The lifting shaft of a robot must not drop out of its nut. A stop near the shaft's upper end meets a rubber buffer on the nut.

- Shaft: Ø20, hardened, with a standard circlip (20 × 1.2) near its end. The circlip's lugs reach Ø27.
- The stop's lower face must lie 8 mm below the circlip, which takes the load.
- Buffer: Ø34, 6 thick, hole Ø20.5.
- An overrun at full speed presses with up to about 7 kN (estimate).
- The shaft moves inside a cover that is 37 mm wide at the narrowest place.
- The stop must not slide down the shaft between impacts.
- Demand is 600 a year.

A 7 kN blow has to pass from soft rubber into a thin circlip, so a solid steel ring goes between them. It is turned from C45 and blackened.

- **Height:** 8 mm, as the stop's position asks. The ring rests flat against the circlip, and no thread or clamp carries the load.
- **Bore:** Ø20.03, a close slide on the shaft, so the ring meets the buffer squarely.
- **Outside:** Ø27. It backs the circlip out to its lugs and leaves 5 mm to the cover on each side. A ring as wide as the Ø34 buffer would leave only 1.5 mm.
- **Set screw:** one M3 in the 3.5 mm wall, at half height. It only keeps the ring up against the circlip, so it needs no seat in the hardened shaft.

The model, in CadQuery:

```python
"""Top collar. Lies under the circlip; its set screw only keeps it there."""

import cadquery as cq

FIT = 0.03
LEAD_IN = 0.5
QUILL_D = 20
TOP_COLLAR_D = 27
TOP_COLLAR_H = 8

r, bore = TOP_COLLAR_D / 2, (QUILL_D + FIT) / 2

collar = (
    cq.Workplane("XY")
    .circle(r)
    .extrude(TOP_COLLAR_H)
    .edges("%CIRCLE")
    .chamfer(0.3)
    .faces(">Z")
    .workplane(origin=(0, 0, 0))
    .hole(2 * bore)
    .faces("<Z")
    .edges(cq.selectors.RadiusNthSelector(0))
    .chamfer(LEAD_IN)
)

# set screw hole, from the rear into the bore
TOP_SET = cq.Workplane("YZ", origin=(-r, 0, TOP_COLLAR_H / 2))
collar = collar.cut(TOP_SET.circle(3 / 2).extrude(r))

result = collar
```
